We need the cap that closes a small servo from below and keeps splashes out. Heights are from the servo's underside, x and y from its centre.

- The case's flat rim is at z 4.7: 20.4 x 40.5 mm outside, 17.4 x 37.5 mm inside. Two small ribs near each corner stand in from it, with 16.94 x 37.04 mm between them, to centre the cap without play. A 0.9 mm rubber cord seals it.
- Four 1.7 mm screws at x ±7.2, y ±17.25 clamp the cap. Their 4 mm collars bear at z 2.7, each with a ring of 0.7 mm cord and 1.4 mm bore above it.
- The lead leaves at the +y end, z 3, in a soft grommet. Its neck is 7 mm wide and spans z 1.7 to 4.9; its inner flange is 8.2 mm wide and 1 mm thick. The rubber cord crosses the neck in a groove 1.15 mm wide with its floor at z 4.05, and inside the cord the grommet rises to z 6 as a lip.
- The motor, 17 mm across at y −9.75, ends at z 5, its tags at z 2.8.
- The circuit board's underside, z 8.6, needs support at x ±8, y 5 and 13.

Quantity: 50,000 a year.

The cap is a shallow tray in PA6-GF30, injection moulded, with all its features open upwards or downwards. A lip 0.8 mm thick and 1.3 mm high enters the case and locates it. It is broken where the motor comes near. The cord lies round the lip's foot in a groove 0.65 mm deep, so the flat rim squeezes it by 28%.

Each screw has a 4.2 mm counterbore up to z 2.7 and above it a pocket 0.52 mm deep, in which the collar squeezes the 0.7 mm ring by about a quarter.

The notch for the grommet is 6.2 mm wide and goes down to the floor at z 1.9. It is smaller than the neck all round, so it seals and grips the lead.

Four posts rise to z 8.6 under the board. A raised cross on the underside is cored out inside, so its middle is no thicker than the floor around it, 1.2 mm.

The model, in CadQuery:

```python
"""Bottom cap."""

import math
import cadquery as cq

WIDTH, LENGTH, CORNER_R = 20, 40.1, 1  # at the upper seam; 20.4 x 40.5 at the lower, for the standard servo's 20.5 x 41 opening
CAP_Z, LOWER_SEAM, UPPER_SEAM = 0.7, 4.7, 26.4
DRAFT = 0.5  # of the tall moulded walls
SLOPE = math.tan(math.radians(DRAFT))
FLARE = SLOPE * (UPPER_SEAM - LOWER_SEAM)  # a side, down the middle case
EDGE_R, ROOT_R = 0.3, 0.4  # outside and inside edges
LEAD = 0.3
BREAK = 0.1
LIP_INSET = 1.5
LIP_T = 0.8
LIP_H = 1.3
LIP_R = 1.3
LIP_END = 0.7  # the lip ends this far before each screw's axis, and is broken where the motor comes near
SEAL_W = 1.15
SEAL_DEPTH = 0.65
SCREW_INSET = 2.8
SCREW_X, SCREW_Y = WIDTH / 2 - SCREW_INSET, LENGTH / 2 - SCREW_INSET
CORNERS = [(sx * SCREW_X, sy * SCREW_Y) for sy in (-1, 1) for sx in (-1, 1)]
SCREW_HOLE = 1.8
POST_R = 1.9
SCREW_SEAT_Z = 2.7

MOTOR_PINION, WHEEL_1 = 9, 50  # teeth
MODULE = 0.3  # the finest module that the shop hobs
OUTPUT_Y, OUTPUT_CENTRES = 10.1, 11
CENTRE_Y = OUTPUT_Y - OUTPUT_CENTRES
MOTOR_Y = CENTRE_Y - MODULE * (WHEEL_1 + MOTOR_PINION) / 2
GEAR_ROOM = 0.2
LEDGE_X = 7.7
LEDGE_W = 1.2
LEDGE_YS = (5, 13)
MOTOR_D = 17
CAP_EDGE_R = 0.6
FLOOR_Z, SOLE, SOLE_INSET = 1.9, [(10, 39), (16.6, 29)], 2.2  # the raised cross between the screws: width and length of its arms
HEAD_BORE, CAP_BOSS_R, CAP_BOSS_Z = 4.2, 3, 4.4
SCREW_GLAND_D = 3.2
SCREW_GLAND_H = 0.52
NOTCH_W = 6.2
FLANGE_T = 1
BOARD_Z = 8.6


def level(z, y=0):
    return cq.Workplane("XY", origin=(0, y, z))


def rounded(z, width, length, radius):
    return level(z).placeSketch(cq.Sketch().rect(width, length).vertices().fillet(radius))


def outline(z, inset=0.0, radius=CORNER_R):
    """The case's plan at height z, drawn in by inset."""
    return rounded(z, WIDTH - 2 * inset, LENGTH - 2 * inset, radius)


def lip_outline(z, grow=0.0):
    return outline(z, LIP_INSET - grow, LIP_R + grow)


def lip(seam, foot):
    """A lip's outside, from foot up past the seam, with its lead-in."""
    block = lip_outline(foot).extrude(seam + LIP_H - foot).faces(">Z").edges().chamfer(LEAD)
    side = 2 * (SCREW_INSET + LIP_END)
    return block.cut(level(seam).rarray(WIDTH, LENGTH, 2, 2).rect(side, side).extrude(LIP_H))


def lip_gaps(seam, radius, y):
    """The plan of what a lip leaves free for a round part at (0, y)."""
    gap = 2 * math.sqrt(radius ** 2 - (WIDTH / 2 - LIP_INSET - LIP_T) ** 2) + LIP_T
    plan = cq.Sketch().circle(radius).rect(WIDTH, gap).rect(gap, WIDTH).clean()
    return level(seam, y).placeSketch(plan)


def seal_groove(seam):
    """The room for a case ring, to be cut away."""
    return lip_outline(seam, SEAL_W).extrude(-SEAL_DEPTH).cut(lip_outline(seam).extrude(-SEAL_DEPTH))


def discs(z, radius):
    return level(z).pushPoints(CORNERS).circle(radius)


def bars(z, width, length, *centres):
    return level(z).pushPoints(centres).rect(width, length)


def pocket(plan, depth):
    """A moulded room with draft and a rounded floor, to be cut away. It runs up from its plan, or down if depth is negative."""
    room = plan.extrude(depth, taper=DRAFT)
    return room.faces(">Z" if depth > 0 else "<Z").edges().fillet(ROOT_R)


lip_top = LOWER_SEAM + LIP_H
cap = (
    outline(LOWER_SEAM, -FLARE, CORNER_R + FLARE)
    .extrude(CAP_Z - LOWER_SEAM, taper=2 * DRAFT)
    .faces("<Z").edges().fillet(CAP_EDGE_R)
    .union(lip(LOWER_SEAM, LOWER_SEAM))
    .cut(seal_groove(LOWER_SEAM))
    .cut(pocket(outline(lip_top, LIP_INSET + LIP_T), FLOOR_Z - lip_top))
)

# it stands on a raised cross, cored out inside
for width, length in SOLE:
    cap = cap.union(rounded(CAP_Z, width, length, CORNER_R).extrude(-CAP_Z, taper=20 * DRAFT))
for width, length in SOLE:
    core = rounded(FLOOR_Z, width - 2 * SOLE_INSET, length - 2 * SOLE_INSET, CORNER_R)
    cap = cap.cut(core.extrude(-CAP_Z, taper=20 * DRAFT))

posts = (
    discs(FLOOR_Z, POST_R + SLOPE * (lip_top - FLOOR_Z))
    .extrude(lip_top - FLOOR_Z, taper=DRAFT)
    .union(discs(FLOOR_Z, CAP_BOSS_R).extrude(CAP_BOSS_Z - FLOOR_Z))
    .intersect(lip(LOWER_SEAM, FLOOR_Z))
)
cap = cap.union(posts).cut(lip_gaps(LOWER_SEAM, MOTOR_D / 2 + GEAR_ROOM, MOTOR_Y).extrude(LIP_H))

prop_l = WIDTH / 2 - LIP_INSET - BREAK - LEDGE_X + EDGE_R
props = [(side * (LEDGE_X - EDGE_R + prop_l / 2), y) for side in (-1, 1) for y in LEDGE_YS]
# the board lies on these; ledges in the case, above it, keep it down
cap = cap.union(bars(FLOOR_Z, prop_l, LEDGE_W + EDGE_R, *props).extrude(BOARD_Z - FLOOR_Z, taper=DRAFT))

notch = bars(lip_top, NOTCH_W, 2 * FLANGE_T + LIP_INSET + LIP_T, (0, LENGTH / 2 - LIP_INSET))
cap = (
    cap.cut(notch.extrude(FLOOR_Z - lip_top, taper=DRAFT))
    .cut(discs(0, HEAD_BORE / 2).extrude(SCREW_SEAT_Z))
    .cut(discs(SCREW_SEAT_Z, SCREW_GLAND_D / 2).extrude(SCREW_GLAND_H))
    .cut(discs(0, SCREW_HOLE / 2).extrude(lip_top))
)

result = cap
```
